A round radar has to stand clear above the drone's nose, held from the frame beam behind it.

Datum: centre of the beam's top face, y forward, z square to that face.

- **Radar:** 73 mm across, 0.3 kg with its cap. Its seat is centred 127 mm forward and 59 mm up, leaning 7° forward of z. Two M3 threads lie 20 mm either side of centre. A cable leaves the middle, downward.
- **Beam:** solid lands for threads, 16 to 32 mm before and behind the centre line.
- **Load cell:** sits on the beam's middle, 18 mm wide and 11 mm high, and runs out to the rear. Don't touch it.
- **Nose cover:** you pass through its open-backed slot, 93 mm wide at the radar and 98 mm at the rear. A foam seal fills the gap.

Rotor blades pass at about 53 Hz. Landings reach 4 g. Rain and sun. 30,000 a year.

The radar weighs little: 0.3 kg at 4 g is 12 N, or 1.5 N m at the beam. Shaking matters more, so the base is a deep, hollow shell, not a flat arm.

A cone under the radar joins a box-shaped arm that runs back over the beam. Walls are 2.6 mm PA6-GF30. Everything is open below, so one core forms the inside and the cable drops straight out through an 18 mm hole. The cone widens by 8° a side. As it leans 7° to the mould's pull, that leaves 1° of draft on its steepest side.

At the rear, a 4 mm flange sits on the beam's lands with four M4 screws at x = ±56 and y = ±22 mm. The back wall has a 26 × 20 mm mouth for the load cell. The smooth cone and arm give the foam seal an even face, but for two shoulders and one step. Where the arm leaves the cone it stands out by about 6 mm on each side, so the foam has to be cut to that shape. A raised side panel and a drilled dimple complete the shape; the panel stands out by about 0.75 mm and runs down through the seal, so the foam has to follow its edges. The natural frequency against 53 Hz is to be tested.

The model, in CadQuery:

```python
"""Radar base. The origin lies 34 mm below the centre of the beam's top face, and forward is -y."""

import math
import cadquery as cq

SIDES = (1, -1)
FRONT = 0
HINGE_Y = (-270, 325)
HINGE_Z = (492, 600)
RAKE = 7
BEAM_HEIGHT = 68
BEAM_TOP = BEAM_HEIGHT / 2
LAND_Y = 22
SOCKET_SCREW = 56
RADAR_AT = (0, -385, 600)
RADAR_SCREW = 20
RADAR_WALL = 2.6
WALL_R = 1.5


def tan(angle):
    return math.tan(math.radians(angle))


def outline(back, front, y0, y1, r, inset=0):
    """A rounded trapezoid, with its half widths at the back (y1) and front (y0), moved inward."""
    slope = (back - front) / (y1 - y0)
    side = inset * math.hypot(1, slope)
    b = back - slope * inset - side
    f = front + slope * inset - side
    y0, y1 = y0 + inset, y1 - inset
    return (
        cq.Sketch()
        .polygon([(-b, y1), (-f, y0), (f, y0), (b, y1), (-b, y1)])
        .vertices()
        .fillet(r - inset)
    )


def pad(shape, z0, z1, draft, inset=0):
    """An outline drawn out from z0 to z1, narrowing by the draft."""
    first = outline(*shape, inset)
    last = outline(*shape, inset + (z1 - z0) * tan(draft))
    return (
        cq.Workplane("XY", origin=(0, 0, z0))
        .placeSketch(first, last.moved(cq.Location((0, 0, z1 - z0))))
        .loft(ruled=True)
    )


def post(d, z0, z1, spots):
    """Round holes, d across at z0, widening by 1 degree towards z1."""
    height = abs(z1 - z0)
    up = cq.Vector(0, 0, math.copysign(1, z1 - z0))
    one = cq.Solid.makeCone(d / 2, d / 2 + height * tan(1), height, cq.Vector(0, 0, z0), up)
    return cq.Workplane("XY").pushPoints(spots).eachpoint(lambda place: one.moved(place))


def beam_frame(end):
    return cq.Location((0, HINGE_Y[end], HINGE_Z[end]), (1, 0, 0), -RAKE)


RADAR_SEAT = beam_frame(FRONT).inverse * cq.Location(RADAR_AT)
_, y, top = RADAR_SEAT.toTuple()[0]
RADAR_FEET = [(a * SOCKET_SCREW, b * LAND_Y) for a in SIDES for b in SIDES]
RADAR_SCREWS = [(s * RADAR_SCREW, y + 0.15) for s in SIDES]


def radar_cone(wall=0, edge=0):
    cone = (
        cq.Workplane("XZ")
        .polyline([(0, -wall), (38 - wall, -wall), (48.5 - wall, -75), (0, -75)])
        .close()
        .revolve(360, (0, 0, 0), (0, 1, 0))
    )
    if edge:
        cone = cone.faces(">Z").edges().fillet(edge)
    return cq.Workplane(obj=cone.val().moved(RADAR_SEAT))


def radar_beam(wall=0):
    return (
        pad((46, 42, y + 22, 24, 6), BEAM_TOP, top - 2 - wall, 1.5, wall)
        .faces(">Z")
        .edges()
        .fillet(WALL_R + RADAR_WALL - wall)
    )


def cone_meets_beam(edge):
    """Whether an edge runs where the side of the cone enters the beam."""
    middle = edge.positionAt(0.5)
    u, v, w = (RADAR_SEAT.inverse * cq.Location(middle)).toTuple()[0]
    on_cone = abs(math.hypot(u, v) - (38 - w * 10.5 / 75)) < 0.01
    return on_cone and v > 1 and w < -0.1 and middle.z > BEAM_TOP + 0.01


# A cone under the radar, on a hollow beam that reaches back to the frame below the cover's slot.
base = pad((SOCKET_SCREW + 7, SOCKET_SCREW + 7, -30, 30, 5), BEAM_TOP, BEAM_TOP + 4, 2)
base = base.union(radar_beam())
base = (
    base.edges(cq.selectors.BoxSelector((-47, -31, BEAM_TOP + 0.5), (47, 25, BEAM_TOP + 4.5)))
    .fillet(WALL_R)
)

above = cq.Workplane("XY", origin=(0, 0, BEAM_TOP)).box(
    200, 400, top + 20 - BEAM_TOP, centered=(True, True, False)
)
base = base.union(radar_cone().intersect(above))
base = base.edges().filter(cone_meets_beam).fillet(RADAR_WALL / 2)

# the panel on its side
panel = (
    cq.Workplane("XY", origin=(40, y - 8, BEAM_TOP))
    .rect(40, 28)
    .extrude(top - 16 - BEAM_TOP, taper=1.5)
)
base = base.union(radar_cone(-0.7).intersect(panel))

for room in (radar_cone(RADAR_WALL, WALL_R), radar_beam(RADAR_WALL)):
    base = base.cut(room)

mouth = cq.Workplane("XY", origin=(0, 24.5, BEAM_TOP)).rect(26, 19).extrude(20, taper=3)
base = (
    base.cut(mouth)
    .cut(post(4, top + 3, top - 6, RADAR_SCREWS))
    .cut(post(18, top + 3, top - 6, [(0, y)]))
    .cut(post(4.5, BEAM_TOP, BEAM_TOP + 4, RADAR_FEET))
)

# a shallow mark on the cone, 4 across, with its drill point
RADAR_MARK = (
    cq.Workplane("XZ")
    .polyline([(40.5, -14), (40.5, -12), (39.5, -12), (38.3, -14)])
    .close()
    .revolve(360, (0, -14, 0), (1, -14, 0))
    .val()
    .moved(RADAR_SEAT * cq.Location((0, 0, 0), (0, 0, 1), -130))
)

result = base.cut(cq.Workplane(obj=RADAR_MARK))
```
